- Cabinet door, hinged on its right, with nothing standing out from its white front.
- Datum: top edge and hinged edge. The top edge is level with the cabinet's upper face.
- Room: 404 mm between its neighbours, 748 mm from the floor to the top edge. Leave 2 to 3 mm beside it.
- Two hinges, 100 and 640 mm below the top edge, carry 6 kg together. Their cups are 35 mm across and 11.5 deep, centred 21.5 mm from the hinged edge. The cup screws are 48 mm apart, 6 mm further in, and enter 14 mm.
- Shut, it stands 2 mm in front of the cabinet, whose top panel has a front edge 23 mm high.
- An 8 mm buffer sits on its rear face, 15 mm from the free edge and 11.5 below the top.
- Fingers must be able to pull it open with 50 N.
- Wiped with a damp cloth.
- 6,000 a year.

With no handle allowed, the fingers reach in from above. A recess 120 long, 20 high and 14 deep is cut into the rear face at the top edge. With the 2 mm gap, that makes a slot 16 mm wide.

It leaves a lip of 4 mm. Pulled at its edge with 50 N, the lip sees 50 × 20 × 6 / (120 × 4²) = 3.1 N/mm², low for MDF. The recess stops 40 mm short of the free edge, which keeps that edge square and clears the buffer.

The door is 398 x 740 x 18 mm and weighs about 4 kg. The cup bores, 35.2 x 12.5 deep, leave 5.5 mm in front.

Routing the recess would bare the core of a faced board, so the door is plain MDF, lacquered white all over. Its outer edges are rounded to 1 mm, because lacquer runs thin on a sharp edge. The recess's rim is rounded to 1 mm too: left sharp, it would have the thinnest lacquer just where the fingers rub. The rounds on the two sides of the 4 mm lip leave 2 mm flat between them.

The model, in OpenSCAD:

```openscad
/* Door. way is -1 for a door that is hinged on its right, 1 on its left; its top edge lies that way along x.

The origin is on the rear face, at mid-height and 16 mm in from the hinged edge; y runs to the free edge, and the front is at z = -18.
*/

$fn = 96;
eps = 0.01;

WIDE_BAY = 770;
NARROW_BAY = 380;
BOARD = 18;
SPAN = WIDE_BAY + BOARD + NARROW_BAY;
DOOR_H = 740;
HINGE_INSET = 100;
EDGE_R = 1;
EDGE_FN = 24;
GRIP_L = 120;  // the fingers hook into a recess behind the top edge
GRIP_H = 20;
GRIP_D = 14;
GRIP_INSET = 40;  // it stops short of the free edge and the buffer
GRIP_CORNER = 10;
GRIP_R = 4;
GRIP_FN = 48;
REVEAL = 2;
DOOR_GAP = 3;
DOOR_W = (SPAN + 2 * BOARD - 2 * REVEAL - 2 * DOOR_GAP) / 3;
OVERLAY = BOARD - REVEAL;
GRIP_Y = DOOR_W - OVERLAY - GRIP_INSET - GRIP_L / 2;
HINGE_Z = [HINGE_INSET - DOOR_H / 2, DOOR_H / 2 - HINGE_INSET];
CUP_D = 35;
CUP_H = 11.5;
CUP_EDGE = 4;
CUP_SCREWS = 48;
CUP_SCREW_OFF = 6;
CUP_X = CUP_EDGE + CUP_D / 2 - OVERLAY;
FIT = 0.2;  // play of the bought hinge cups in their bores
CUP_BORE = [CUP_D + FIT, CUP_H + 1];
PILOT = [2.5, 15];
DOOR_HOLES = [
    [CUP_BORE, [for (z = HINGE_Z) [z, CUP_X]]],
    [PILOT, [for (z = HINGE_Z, s = [-1, 1]) [z + s * CUP_SCREWS / 2, CUP_X + CUP_SCREW_OFF]]]
];

way = -1;

// A sphere with vertices on its poles and equator, so that it reaches its full size.
module ball(r) {
    rotate_extrude($fn = EDGE_FN)
        polygon([for (a = [-90 : 360 / EDGE_FN : 90]) r * [cos(a), sin(a)]]);
}

module slab() {
    hull()
        for (x = [EDGE_R - DOOR_H / 2, DOOR_H / 2 - EDGE_R],
             y = [EDGE_R - OVERLAY, DOOR_W - OVERLAY - EDGE_R],
             z = [EDGE_R - BOARD, -EDGE_R])
            translate([x, y, z]) ball(EDGE_R);
}

// A rectangular plug with corners of radius r, which flares to round the rim of an opening.
module rim(size, r) {
    arc = [for (a = [0 : 360 / EDGE_FN : 90]) EDGE_R * [1 - cos(a), sin(a) - 1]];
    for (i = [1 : len(arc) - 1])
        hull()
            for (x = [-1, 1], y = [-1, 1])
                translate([x * (size[0] / 2 - r), y * (size[1] / 2 - r), 0])
                    rotate_extrude()
                        polygon([
                            [0, arc[i - 1][1]],
                            [r + arc[i - 1][0], arc[i - 1][1]],
                            [r + arc[i][0], arc[i][1]],
                            [r + arc[i][0], eps],
                            [0, eps]
                        ]);
}

module grip_pocket() {
    floor_arc = [for (a = [-90 : 360 / GRIP_FN : 0])
        [GRIP_CORNER - GRIP_R + GRIP_R * cos(a), GRIP_R - GRIP_D + GRIP_R * sin(a)]];
    hull()
        for (x = [-1, 1], y = [-1, 1])
            translate([x * (GRIP_H - GRIP_CORNER), y * (GRIP_L / 2 - GRIP_CORNER), 0])
                rotate_extrude()
                    polygon(concat([[0, eps], [0, -GRIP_D]], floor_arc, [[GRIP_CORNER, eps]]));
}

module grip() {
    translate([way * DOOR_H / 2, GRIP_Y, 0]) {
        grip_pocket();

        // rim on the rear face, then on the top edge
        rim([2 * GRIP_H, GRIP_L], GRIP_CORNER);
        rotate([0, way * 90, 0]) rim([2 * GRIP_D, GRIP_L], GRIP_R, $fn = GRIP_FN);

        // corners where both rims meet the slab's outer edge
        for (s = [-1, 1])
            translate([-way * EDGE_R, s * (GRIP_L / 2 + EDGE_R), -EDGE_R])
                difference() {
                    translate([way, -s, 1] * (EDGE_R + eps) / 2)
                        cube(EDGE_R + eps, center = true);
                    ball(EDGE_R);
                }
    }
}

module door() {
    difference() {
        slab();
        grip();
        for (hole = DOOR_HOLES, spot = hole[1])
            translate([spot[0], spot[1], -hole[0][1]])
                cylinder(d = hole[0][0], h = hole[0][1] + eps);
    }
}

door();
```
